An oil-level glass stands in front of an expansion vessel. This part joins the air above the oil in the glass to the dried air in the vessel, so that both levels stay equal.
- Datum: the centre of a 4.2 mm hole in the vessel's end cover, at its outer face. The cover is 10 mm thick.
- The glass's cap has a 4.2 mm horizontal hole facing the cover, 48 mm higher and in the same vertical plane. The cap's rim is 29 mm in front of the cover. The hole runs 22 mm in, to the cap's central bore.
- The glass has a 40 mm bore and the oil moves about 400 mm in it, over hours.
- Outdoors, -20 to +40 °C, with oil vapour inside. Moist outside air must not get in.
- No load but its own weight.
- One per transformer, 200 a year.

Air trapped over the oil would hold the gauge's level back, and an open vent would let in damp air. A closed tube to the vessel avoids both.

Little air moves: 1257 mm² of bore x 400 mm is half a litre over hours. A tube of 4 mm with a 0.5 mm wall is ample, and it enters both 4.2 mm holes with room for a film of epoxy. Stainless steel needs no paint.

The holes are 48 mm apart in height, so the tube makes two square bends with a vertical run between them. A centre-line radius of 10 mm lets both bends fit in the 29 mm between cap and cover. That leaves 5.5 mm of straight tube outside the cap and 3.5 mm outside the cover.

One end reaches 8 mm into the cap. The other passes through the cover and ends flush with its inner face. The tube falls towards the vessel, so oil that condenses in it can run back.

CAD program (CadQuery, mm):

```python
"""Gauge return. The origin is the centre of the end in the cap, 37 in front of the brief's datum and 48 above it; Z points to the vessel and X down."""

import cadquery as cq

GASKET_GAP = 4
CONS_FRONT = -406
END_T = 10
END_Y = CONS_FRONT - GASKET_GAP - END_T
GAUGE_Z = 1774
GAUGE_OUT = 50
GAUGE_SEAT = 18
GLASS_L = 432
GAUGE_CAP_D, GAUGE_CAP_H = 50, 8
RETURN_TUBE, RETURN_IN, RETURN_Z = (4, 0.5), 8, 2180  # joins the top of the glass to the conservator's dried air


def bore_of(size):
    return size[0] - 2 * size[1]


def pipe(size, radius, level, run, top):
    """A dog-leg pipe from the origin up to level, along x by run and up to top, bent on that centre-line radius."""
    path = (
        cq.Workplane("XZ")
        .moveTo(0, 0)
        .lineTo(0, level - radius)
        .tangentArcPoint((radius, radius))
        .lineTo(run - radius, level)
        .tangentArcPoint((radius, radius))
        .lineTo(run, top)
    )
    return cq.Workplane("XY").circle(size[0] / 2).circle(bore_of(size) / 2).sweep(path)


GLASS_Y, GLASS_Z = END_Y - GASKET_GAP - GAUGE_OUT, GAUGE_Z + GAUGE_SEAT
RETURN_Y, RETURN_TOP = GLASS_Y + GAUGE_CAP_D / 2 - RETURN_IN, GLASS_Z + GLASS_L + GAUGE_CAP_H / 2
RETURN_PIPE = RETURN_TUBE, 10, (END_Y + END_T - RETURN_Y) / 2, RETURN_TOP - RETURN_Z, END_Y + END_T - RETURN_Y

result = pipe(*RETURN_PIPE)
```
